This part leads four supply lines into a crawler's body through its 4.76 mm steel rear wall. Two are oil lines at 160 bar: each has an adapter with a 14 mm long G1/2 stud on both sides of the wall, and a hose nut of 36 across flats outside. The third is an air regulator, 40 in diameter, with a G3/8 stud; the fourth is an electrical socket with an M12 x 1.5 stud and a 28 mm plug sleeve. All studs seal on flat faces: 33 mm across for the outer oil adapters, 28 for the inner ones and the socket, 23 for the regulator. On the wall there is room 270 wide and 70 high. Sludge outside, dry air inside; 60 a year.

A 4.76 mm wall is too thin for these threads, and separate bosses would mean four welds to keep tight. One length of flat bar, 190 by 50 and 32 thick, set through the wall, needs a single weld all round. S235 welds to the wall and is painted with it.

The thickness comes from the oil studs. After a 1 mm spot face on each side 30 remains, and two studs of 14 meet with 2 to spare.

Spanners set the spacing. The oil ports are 52 apart, which leaves 10 between the corners of their nuts. The socket follows at 48 and the regulator at 44, again with about 10 clear round the regulator. Around a G1/2 thread 14 mm of steel is left above and below.

The bar is sawn, spot-faced so that each seal has a square, clean seat, and tapped right through. Tumbling breaks its edges.

The model, in CadQuery:

```python
"""Tether block."""

import cadquery as cq

G38 = 16.7
G12 = 21
GLAND = 12
SMALL = dict(bore=8, thread=G38, screwed=12, spot=23, flats=22, hexagon=9, cone=16, pitch=1.5, nose=20, nut=19, nut_end=26, pipe=12, ferrule=21, crimp=30, hose=16)
LARGE = dict(bore=12, thread=G12, screwed=14, spot=28, flats=27, hexagon=10, cone=22, pitch=1.5, nose=22, nut=27, nut_end=29, pipe=15, ferrule=25, crimp=34, hose=20)
MAIN = dict(bore=19, thread=G12, screwed=14, spot=33, flats=32, hexagon=12, cone=30, pitch=2, nose=26, nut=36, nut_end=34, pipe=22, ferrule=34, crimp=42, hose=28)
SPOT_DEPTH = 1
TETHER_BLOCK = (32, 190, 50)
TETHER_PORTS = (-70, -18)
TETHER_LEAD = 30
PURGE_Y = 74
PLUG_SPOT = 28

TETHER_HOLES = [*((y, G12, MAIN["spot"]) for y in TETHER_PORTS), (PURGE_Y, G38, SMALL["spot"]), (TETHER_LEAD, GLAND, PLUG_SPOT)]

block = cq.Workplane("XY").box(*TETHER_BLOCK)

for y, d, spot in TETHER_HOLES:
    block = (
        block.copyWorkplane(cq.Workplane("YZ", origin=(TETHER_BLOCK[0] / 2, 0, 0)))
        .pushPoints([(y, 0)])
        .cboreHole(d, spot, SPOT_DEPTH)
    )

block = (
    block.copyWorkplane(cq.Workplane("YZ", origin=(-TETHER_BLOCK[0] / 2, 0, 0)))
    .pushPoints([(y, 0) for y in TETHER_PORTS])
    .circle(LARGE["spot"] / 2)
    .cutBlind(SPOT_DEPTH)
)

result = block
```
